The tune of a music box is stored on this part: it turns and plucks a steel comb.

Sizes are from the drum's axis and mid-length. The comb has 18 teeth, 0.5 wide at a pitch of 0.9, centred on mid-length. Their tips rest 5.37 beside the axis and 4.45 above it. Each must be lifted 0.5 and let go, which takes up to 0.3 N.

A cap closes each end. The caps seat at ±10, reach 1.6 inwards, and grip an outside diameter of 13 all round. The one at +10 has a key 1.8 wide and 1.6 long that sets the angle. Tooth 0, the lowest, is nearest that end, and seen from there the drum turns anticlockwise.

The tune table gives 66 plucks on 31 of 32 equal steps; the last step is silent. Up to three teeth sound together, never neighbours. We need 50,000 a year, for dry rooms.

Sixty-six separate pins in 50,000 drums would be 3.3 million to set, so the pins are part of the sheet. The shell is a strip of DC01 steel, 0.4 thick, soft enough to lance and curl, and nickel plated afterwards.

To lift a tooth by 0.5, a pin must reach hypot(5.37, 4.95) = 7.3 from the axis, or 0.8 above the 6.5 radius. Each pin is a tab bent up out of its own window. It is 0.4 thick along the axis, so it clears the next tooth by 0.45, and 0.7 wide round the drum, with a narrower tip. The window is 1.15 long, more than the pitch, which works because no step uses neighbouring teeth.

Steps are 1.28 apart and leave 0.58 of plain strip between rows for curling. The 0.1 seam lies on the silent step, and the caps hold it shut. A notch there, 2 wide and 1.6 deep, takes the key.

The part in CadQuery (millimetres):

```python
"""Drum shell."""

from math import degrees, pi, sqrt
import cadquery as cq

DRUM_D, DRUM_L, SHELL_T, SEAM = 13, 20, 0.4, 0.1
PIN_W, PIN_TIP, PIN_TAPER, PIN_H, PIN_BEND, PIN_K = 0.7, 0.5, 0.2, 0.8, 0.2, 0.38
PIN_ROOT, PIN_ARC = PIN_BEND + SHELL_T / 2, pi / 2 * (PIN_BEND + PIN_K * SHELL_T)
PIN_FLAT = PIN_ARC + PIN_H - PIN_BEND
CAP_GRIP = 1.6
NOTCH_W = 2
TUNE = [  # the teeth plucked on each beat of the Ode to Joy
    (2, 13), (6, 14), (3, 15), (4, 16), (0, 17), (7, 15), (6, 13), (5, 8, 11),
    (1, 9), (4, 10), (6, 12), (2, 14), (0, 6, 13), (8, 11), (3, 12), (5,),
    (2, 13), (6, 14), (3, 15), (4, 16), (5, 17), (7, 15), (6, 13), (5, 8, 11),
    (1, 9), (4, 10), (7, 12), (6, 14), (0, 5, 11), (4, 9), (2, 6, 10)]
BEATS = len(TUNE) + 1  # the seam takes the last
NOTES = [72, 74, 77, 79, 81, 82, 84, 86, 88, 89, 89, 91, 91, 93, 93, 94, 96, 96]  # MIDI, C5 to C7
PITCH = 0.9
TRACKS = [((len(NOTES) - 1) / 2 - i) * PITCH for i in range(len(NOTES))]

r, spread = DRUM_D / 2, degrees(2 * PIN_W / DRUM_D)
nick = (PIN_W - PIN_TIP) / 2


def tapered(blank, wedge):
    """Centre the blank on +x and cut the wedge off both of its sides."""
    blank = blank.rotate((0, 0, 0), (0, 0, 1), -spread / 2)
    wedge = wedge.rotate((0, 0, 0), (0, 0, 1), -spread / 2)
    return blank.cut(wedge).cut(wedge.mirror("XZ"))


top = PIN_FLAT - PIN_ROOT
window = tapered(
    cq.Workplane("XZ")
    .center(r, top - PIN_FLAT / 2)
    .rect(3 * SHELL_T, PIN_FLAT)
    .revolve(spread, (-r, 0), (-r, 1)),
    cq.Workplane("YZ")
    .polyline([(-nick, top - 2 * PIN_TAPER), (2 * nick, top + PIN_TAPER), (-nick, top + PIN_TAPER)])
    .close()
    .extrude(DRUM_D),
)

bend_x, tip = r + PIN_BEND, r + PIN_H
inner, outer = PIN_BEND * sqrt(0.5), (PIN_BEND + SHELL_T) * sqrt(0.5)
pin = tapered(
    cq.Workplane("XZ")
    .moveTo(r, -PIN_ROOT)
    .threePointArc((bend_x - inner, inner - PIN_ROOT), (bend_x, -SHELL_T / 2))
    .lineTo(tip, -SHELL_T / 2)
    .lineTo(tip, SHELL_T / 2)
    .lineTo(bend_x, SHELL_T / 2)
    .threePointArc((bend_x - outer, outer - PIN_ROOT), (r - SHELL_T, -PIN_ROOT))
    .close()
    .revolve(spread, (0, 0), (0, 1)),
    cq.Workplane("XY")
    .polyline([(tip - 2 * PIN_TAPER, -nick), (tip + PIN_TAPER, 2 * nick), (tip + PIN_TAPER, -nick)])
    .close()
    .extrude(PIN_H, both=True),
)

places = [
    cq.Location((0, 0, 0), (0, 0, 1), -360 * beat / BEATS)
    * cq.Location((0, 0, 0), (1, 0, 0), 180 if TRACKS[tooth] < 0 else 0)
    * cq.Location((0, 0, abs(TRACKS[tooth])))
    for beat, chord in enumerate(TUNE, 1) for tooth in chord]
windows = cq.Compound.makeCompound([window.solids().val().moved(place) for place in places])
pins = cq.Compound.makeCompound([pin.solids().val().moved(place) for place in places])

shell = (
    cq.Workplane("XY")
    .circle(r)
    .circle(r - SHELL_T)
    .extrude(DRUM_L / 2, both=True)
    .cut(cq.Workplane("XY").box(DRUM_D, SEAM, 2 * DRUM_L, centered=(False, True, True)))
    # notch for the cap's key
    .cut(cq.Workplane("XY", origin=(r, 0, DRUM_L / 2 - CAP_GRIP))
         .box(r, NOTCH_W, CAP_GRIP, centered=(True, True, False)))
    .cut(windows)
    .union(pins)
)

result = shell
```
